Where a robot's deck edge meets its end, two slopes come together and need closing. This cap is for the corner that has the end face at the right when you face the side from outside. Two per robot, 120 a year; sun, rain and knocks from boots.

Measure inward from the end face and from the side skirt's outer face, and down from the top.

Along the side runs a 1.9 mm sheet shoulder that stops 46 mm from the end face. It is flat on top, slopes at 45 degrees over the outer 23 mm and hangs as a skirt to 60.5 down. Across the end runs a panel that stops 106.4 mm from the skirt's face; it slopes at 45 degrees over its last 44 mm and then drops plumb. Below the cap a side panel wraps round the corner, flush with the end face and 22 mm in from the skirt's face; its top edge is 61.3 down.

The cap continues both outlines with narrow, even gaps. The shoulder's underside is free for fixing from 46 to 100 mm in, and can be given studs. No load but its own weight and a careless foot.

Two different slopes meeting over a rounded upright corner can't be folded from sheet, and 120 a year won't pay for a mould. The cap is therefore sintered in PA12 and painted in the shell's colour.

Its outside repeats both neighbours: the 44 mm slope toward the end, the 23 mm slope toward the side, and a skirt down to 60.5 mm. The upright corner is rounded to 35 mm. The gaps to shoulder and end panel are 0.4 and 0.8 mm.

The wall is 2.5 mm, and the cap is open below and toward both neighbours, so powder falls out and water drains.

A 4 mm thick tongue reaches 26 mm under the shoulder and bears on its underside, which sets the top faces level. Two 4.5 mm holes in it take M4 studs from the shoulder, 60 mm in from the end face, so no screw shows from above. A shallow groove, 0.8 wide, marks where the rounded corner runs into the end face.

The tongue's root runs 3 mm past the cap's edge at the shoulder, where its upper edge lies 0.35 mm under the face of the end slope. At 4 mm it would break through the slope and leave a ridge 0.35 mm high and 74 mm long.

The model, in OpenSCAD:

```openscad
/*
Mirrored corner cap, in its place on the robot: x and y count from the robot's middle, z up from the ground.

It is drawn at +x and mirrored at the end. Then the end face lies at x = -622, the skirt's outer face at y = 380 and the top at z = 577.5.
*/

$fn = 96;
eps = 0.01;

SKIN = 1.9;
CLEAR_M4 = 4.5;  // clearance hole for an M4 screw
END_X = 622;  // outer faces
SIDE_Y = 358;
TOP_Z = 577.5;
SIDE_IN = SIDE_Y - SKIN;
TOP_IN = TOP_Z - SKIN;
SEAM_Y = 274;
SEAM = 0.8;
BROW = 44;
SHOULDER_Y = 380;
SHOULDER_X = 576;
BEVEL = 23;
SKIRT_Z = 517;
CAP_R = 35;
CAP_WALL = 2.5;
CAP_LAP = 26;
CAP_STUD_X = 562;
CAP_STUD_Y = [294, 334];

mirrored = true;

seam = SHOULDER_X + 0.4;

// The corner of the deck, that far inside its outer faces.
// Its open sides run on by over.
module cap_body(inset, start, over = 0) {
    x = END_X - inset;
    y = SHOULDER_Y - inset;
    z = TOP_Z - inset;
    ease = inset * (2 - sqrt(2));
    r = CAP_R - inset;
    x0 = start - over;
    y0 = SEAM_Y + SEAM / 2 - over;
    z0 = SKIRT_Z - over;

    difference() {
        translate([0, 0, z0])
            linear_extrude(height = z - z0)
                polygon(concat(
                    [[x0, y], [x0, y0], [x, y0]],
                    [for (a = [0 : 360 / $fn : 90]) [x - r + r * cos(a), y - r + r * sin(a)]]
                ));
        // end slope
        translate([x, 0, z - BROW + ease])
            rotate([0, 45, 0])
                translate([-100, 0, 0]) cube([200, 500, 100]);
        // side bevel
        translate([0, y, z - BEVEL + ease])
            rotate([-45, 0, 0])
                translate([0, -100, 0]) cube([700, 200, 100]);
    }
}

// tongue under the shoulder; its root stays below the end slope
module tongue() {
    translate([0, 0, TOP_IN - 4])
        linear_extrude(height = 4)
            difference() {
                translate([SHOULDER_X - CAP_LAP, SEAM_Y + 4])
                    square([seam + 3 - (SHOULDER_X - CAP_LAP), SIDE_IN - SEAM_Y - 8]);
                for (y = CAP_STUD_Y)
                    translate([CAP_STUD_X, y]) circle(d = CLEAR_M4);
            }
}

module cap() {
    difference() {
        union() {
            difference() {
                cap_body(0, seam);
                cap_body(CAP_WALL, seam, eps);
            }
            tongue();
        }
        // the short seam where the skirt's round ends
        translate([END_X - SEAM, SHOULDER_Y - CAP_R - SEAM / 2, SKIRT_Z - eps])
            cube([2 * SEAM, SEAM, TOP_Z - SKIRT_Z + 2 * eps]);
    }
}

mirror([mirrored ? 1 : 0, 0, 0]) cap();
```
